A pawl, 5 mm wide, runs down in front of a toothed rack. This sliding mask decides where it drops into the teeth. In mm: x forward from the tooth crests, z up from the mask's lower edge at its lowest setting.
- The mask moves up 4 in steps of 1. Its edge may err by 0.45.
- A 2 mm pin, riveted in at z 63.9, moves it. The pin's tail stands 0.45 out behind.
- Housing guides: 10.3 wide at z 58, 10.4 wide at z 38. Webs at z 40 and 57 support it from behind at x 1.8; the front limit is x 2.35.
- The rack is 5 wide. A nose on its top, 1.2 high, travels behind the mask and must pass the pin's tail freely. When it comes down to 13 above the edge, it must push the mask forward by 1, so that the pawl misses the teeth.
- 500,000 strokes; 20,000 parts a year.

The mask must be thin, since the pawl falls off it into teeth, and the nose must not leave it bent. Hard 301 strip of 0.3 mm does both. It is stamped, bent and polished for the pawl.

The lowest 13 mm lie flat, 0.15 mm off the crests. Above them a 45° ramp steps the strip forward by 1.75 mm. There the nose runs free, with 0.25 mm left under the pin's tail. When the nose comes down on to the ramp it lifts the flat end by 1.2 − 0.15 = 1.05 mm.

The lower part is 5 mm wide, like the rack. From 33 mm above the edge it is 10 mm wide, to run in the guides at every setting.

The part in FreeCAD (millimetres):

```python
"""Tongue: the sliding mask. x = 0 is the back of its flat end, 0.15 in front of the tooth crests; z = 0 is its lower edge."""

from math import radians, sin, tan

import FreeCAD as App
import Part
from FreeCAD import Vector

LENGTH = 200
WIDTH = 33
HALF = WIDTH / 2
DIAL_Z = LENGTH - HALF
SETTING = 2
CAM_R = 11.5
FOLLOWER_D = 2
PIVOT_Z = 127
SWING = 15
PAWL_PIN_R = 27.5
PITCH = 1
EDGE_LEAD = 0.9  # the pawl takes the set tooth while the tongue's edge stands 0.45 to 1.35 above that tooth's face
RACK_W = 5
NOSE_H = 1.2
PAWL_TIP = (-5.8, -17.2)
LEAF_T, BEND_R = 0.3, 4  # the leaves' strip; an inside bend radius is so many thicknesses
TONGUE_W = 10
TONGUE_FLAT = 13
RAMP_H = NOSE_H + 0.55  # the nose passes under the follower pin's tail
PAWL_RISE = PAWL_PIN_R * sin(radians(SWING / 2))
END_Z = PIVOT_Z - PAWL_RISE + PAWL_TIP[1]  # where every stroke ends
EDGE_Z = END_Z + SETTING * PITCH + EDGE_LEAD  # the tongue's edge
FOLLOWER_Z = DIAL_Z - CAM_R + (SETTING - 1) * PITCH
TONGUE_L = FOLLOWER_Z - EDGE_Z + 2.5
TONGUE_PATH = [(LEAF_T / 2, 0), (LEAF_T / 2, TONGUE_FLAT + 0.5), (LEAF_T / 2 + RAMP_H, TONGUE_FLAT + 0.5 + RAMP_H), (LEAF_T / 2 + RAMP_H, TONGUE_L)]
TONGUE_SIDE = [(RACK_W / 2, 0), (RACK_W / 2, 28), (TONGUE_W / 2, 33), (TONGUE_W / 2, TONGUE_L - 2), (TONGUE_W / 2 - 2, TONGUE_L)]


def both_sides(side):
    return [*side, *[(-u, v) for u, v in side[::-1]]]


def fillet_at(shape, points, radius):
    """Round the edges whose middles lie at the points."""
    edges = [e for e in shape.Edges if any(e.CenterOfMass.distanceToPoint(p) < 0.01 for p in points)]
    return shape.makeFillet(radius, edges)


def leaf(path, width, t=LEAF_T):
    """Spring strip bent along a path in x and z, up a 45 degree ramp."""
    h = t / 2
    miter = h * tan(radians(22.5))
    (x0, z0), (x1, z1), (x2, z2), (x3, z3) = path
    front = [Vector(x0 + h, 0, z0), Vector(x1 + h, 0, z1 - miter), Vector(x2 + h, 0, z2 - miter), Vector(x3 + h, 0, z3)]
    back = [Vector(x0 - h, 0, z0), Vector(x1 - h, 0, z1 + miter), Vector(x2 - h, 0, z2 + miter), Vector(x3 - h, 0, z3)]
    profile = Part.Face(Part.makePolygon([*front, *back[::-1], front[0]]))
    profile.translate(Vector(0, -width / 2, 0))
    strip = profile.extrude(Vector(0, width, 0))
    strip = fillet_at(strip, [front[1], back[2]], BEND_R * t)
    return fillet_at(strip, [back[1], front[2]], (BEND_R + 1) * t)


points = [Vector(-1, y, z) for y, z in both_sides(TONGUE_SIDE)]
outline = Part.Face(Part.makePolygon([*points, points[0]])).extrude(Vector(4, 0, 0))
hole = Part.makeCylinder(FOLLOWER_D / 2 + 0.05, 6, Vector(-2, 0, FOLLOWER_Z - EDGE_Z), Vector(1, 0, 0))
tongue = leaf(TONGUE_PATH, TONGUE_W + 2).common(outline).cut(hole)

result = tongue
Part.show(result)
```
